- Drives a bronze worm wheel that turns or tilts a camera head, and must hold it in wind with the motor off.
- Wheel: bought, 72 teeth, module 1.25, cut for a right-hand, single-start worm of 16 mm pitch diameter with 20° flanks; axes 53.14 mm apart.
- Datum: the wheel's middle, along the worm.
- Two 708 angular contact bearings, bore 8 mm, 7 mm wide. Their inner sides lie at +27 and -26.5 mm; the ring's shoulder may be up to 12.5 mm across.
- Toothed pulley, bore 8 mm, from +39 to +54 mm, clamped by set screws.
- Peak: 65 N m at the wheel, which pushes 1.44 kN along the worm; 2.4 N m from the pulley.
- Up to 540 rpm, greased, sealed in. 20 a year.

Holding without power comes from the single start. On a 16 mm pitch diameter the lead angle is only 4.5°, so the wheel cannot drive the worm while friction stays above about 0.07.

Worm and shaft are one piece of 42CrMo4, 88 mm long, since a separate worm on an 8 mm shaft would leave little metal under its thread. The thread is 18.5 mm outside and 28 mm long, seven turns. Next to it the shaft is 12 mm, below the thread's 12.9 mm root, so the form tool runs out freely. Those necks also make the bearing shoulders.

At peak load I get about 14 N m of bending, or 70 MPa at the root. Wear matters more: one thread meets all 72 teeth. It is induction-hardened to 52 HRC and runs on softer bronze. The journals are ground to 8.01 mm, a light press in the bearings.

The part in build123d (millimetres):

```python
"""Worm."""

import math
from build123d import *

CUT = Mode.SUBTRACT
MODULE = 1.25
WORM_D = 16
LEAD_ANGLE = math.degrees(math.asin(MODULE / WORM_D))
AXIAL_MODULE = MODULE / math.cos(math.radians(LEAD_ANGLE))
WORM_LEAD, WORM_HALF, WORM_NECK, WORM_TAIL = math.pi * AXIAL_MODULE, 14, 12, 54
CARRIER_IN = 27
CARRIER_OUT = 34
WORM_SHIM = 0.5  # outside the bearing at the minus end, to set the worm's end float
WORM_SHOULDERS = (CARRIER_IN, WORM_SHIM - CARRIER_IN)
WORM_JOURNAL = 8.01


def outline(points, plane=Plane.XY):
    """A closed sketch through points (u, v), or (u, v, corner radius)."""
    with BuildSketch(mode=Mode.PRIVATE) as sketch:
        with BuildLine():
            Polyline(*[point[:2] for point in points], close=True)
        make_face()
        for u, v, radius in (point for point in points if len(point) == 3):
            fillet(sketch.vertices().sort_by_distance((u, v, 0))[0], radius)
    return plane * sketch.face()


WORM_TIP, WORM_ROOT = WORM_D / 2 + MODULE, WORM_D / 2 - 1.25 * MODULE
FLANK = math.tan(math.radians(20))
WORM_GAP = WORM_LEAD / 2 - 2.5 * MODULE * FLANK  # width of the groove's floor
WORM_PROFILE = [(0, -CARRIER_OUT), (3.5, -CARRIER_OUT), (WORM_JOURNAL / 2, 0.5 - CARRIER_OUT), (WORM_JOURNAL / 2, WORM_SHOULDERS[1]), (WORM_NECK / 2, WORM_SHOULDERS[1]), (WORM_NECK / 2, -WORM_HALF - 3), (WORM_TIP, -WORM_HALF),
                (WORM_TIP, WORM_HALF), (WORM_NECK / 2, WORM_HALF + 3), (WORM_NECK / 2, WORM_SHOULDERS[0]), (WORM_JOURNAL / 2, WORM_SHOULDERS[0]), (WORM_JOURNAL / 2, WORM_TAIL - 0.5), (3.5, WORM_TAIL), (0, WORM_TAIL)]

mouth = WORM_GAP / 2 + (WORM_TIP + 0.2 - WORM_ROOT) * FLANK
with BuildPart() as groove:
    with BuildLine() as turn:
        Helix(WORM_LEAD, WORM_LEAD, WORM_D / 2)
    sweep(outline([(WORM_ROOT, -WORM_GAP / 2), (WORM_TIP + 0.2, -mouth), (WORM_TIP + 0.2, mouth), (WORM_ROOT, WORM_GAP / 2)], Plane.XZ), turn.line, is_frenet=True)
with BuildPart() as worm:
    revolve(outline(WORM_PROFILE, Plane.YZ), Axis.Z)
    for k in range(-5, 5):
        with Locations((0, 0, k * WORM_LEAD)):
            add(groove.part, mode=CUT)

result = worm.part
```
